This panel frames the door of a dust-tight electrical cabinet, between side sheets 676 mm apart and from the cabinet's underside up to a sloping sheet that begins 625 mm higher. From the cabinet's lower left outer corner, with 2 mm side sheets, the door covers 35 to 645 mm across and 75 to 605 up, weighs 5 kg, hangs on the left, and has an 8 mm foam strip that starts 2 mm inside its edge; its lock sits 605 mm across, with a tongue that grips behind the frame 30 to 40 mm further right. A mounting plate of 560 x 490 mm, fitted with all its devices, must pass through; 40 cabinets a year.

The opening has to be large for the mounting plate and small for the seal. I make it 586 x 506 mm. The plate then passes with 13 mm on each side and 8 mm above and below, and the door still laps the frame by 12 mm all round. The foam needs 10 of those.

The lock's tongue bears from 635 mm outward and the frame begins at 633, so its whole width grips.

The panel is a flat 676 x 624 mm sheet of 2 mm DC01, laser-cut in one piece with 5 mm corners in the opening. One piece keeps the sealing face flat, with no joints under the foam. The top edge stops 1 mm below the point where the sloping sheet begins. That leaves a slit 676 mm long which would let dust in, so it must be closed with seam sealer before the cabinet is coated. Both left and right margins are 45 mm, enough for the weld-on hinges.

The part in CadQuery (millimetres):

```python
"""Console front. x starts at the cabinet's left outer side, y at the floor, 50 mm below the cabinet's underside."""

import cadquery as cq

SHEET = 2
CONSOLE_W = 680
CONSOLE_D = 380
CASTOR_H = 50
CONSOLE_SIDE = [(CONSOLE_D, CASTOR_H), (CONSOLE_D, 1100), (272, 1150), (104, 903), (-185, 812), (-185, 752), (0, 675), (0, CASTOR_H)]
DOOR_X = (35, 645)
DOOR_Z = (125, 655)
DOOR_LAP = 12


def plate(x0, x1, y0, y1, thick):
    """A flat piece on z = 0."""
    return cq.Workplane("XY").moveTo((x0 + x1) / 2, (y0 + y1) / 2).rect(x1 - x0, y1 - y0).extrude(thick)


opening = plate(
    DOOR_X[0] + DOOR_LAP, DOOR_X[1] - DOOR_LAP, DOOR_Z[0] + DOOR_LAP, DOOR_Z[1] - DOOR_LAP, SHEET
).edges("|Z").fillet(5)

result = plate(SHEET, CONSOLE_W - SHEET, CASTOR_H, CONSOLE_SIDE[6][1] - 1, SHEET).cut(opening)
```
